- Keeps rain and spray out of the battery hatch of a small boat; the cover is opened at every battery change.
- Datum: the middle of the hatch opening, 62 x 238 mm with 6 mm corners.
- The opening has an upright lip, whose outer face lies 2.1 mm outside the opening. The seal lies on the flat deck round it.
- Two round posts, 9.7 mm across, stand on the long centreline at 134 mm from the datum.
- The cover presses with a rib 1.6 mm thick, centred 5.6 mm outside the opening. Its edge stops 3.7 mm above the deck, and up to 4.2 mm where the cover bows.
- Two hand-tightened screws close the cover, so the push back must stay near 125 N in all.
- 2,000 a year.

A rib that stops anywhere from 3.7 to 4.2 mm above the deck needs a seal that is thick and soft. Closed-cell sponge 6 mm thick is squeezed by 38% at the screws and still by 30% where the cover bows. Solid rubber would take far more force than two thumbscrews give.

The ring runs from 2.6 to 8.6 mm outside the opening. That centres its 6 mm width under the rib, with 2.2 mm to spare on each side for a cover that sits askew. It clears the lip by 0.5 mm and the two posts by about 1.5 mm. The outline is flat and constant in thickness, so a rule die cuts it from sheet in one stroke, without a joint that could leak. It is bonded to the deck, where it stays put when the cover comes off.

CAD program (CadQuery, mm):

```python
"""Cover seal.

The origin lies on the long centreline, 253 mm aft of the middle of the hatch opening; y points forward, and z = 0 is the deck.
"""

import cadquery as cq

HATCH_HALF = 31
HATCH_AFT = 134
HATCH_FORE = 372


def hatch_block(height, grow):
    """The hatch opening, grown all round, as a block standing on the deck."""
    return (
        cq.Workplane("XY", origin=(0, (HATCH_AFT + HATCH_FORE) / 2, 0))
        .rect(2 * (HATCH_HALF + grow), HATCH_FORE - HATCH_AFT + 2 * grow)
        .extrude(height)
        .edges("|Z")
        .fillet(6 + grow)
    )


SEAL_T = 6
SEAL_RING = (2.6, 8.6)

result = hatch_block(SEAL_T, SEAL_RING[1]).cut(hatch_block(SEAL_T, SEAL_RING[0]))
```
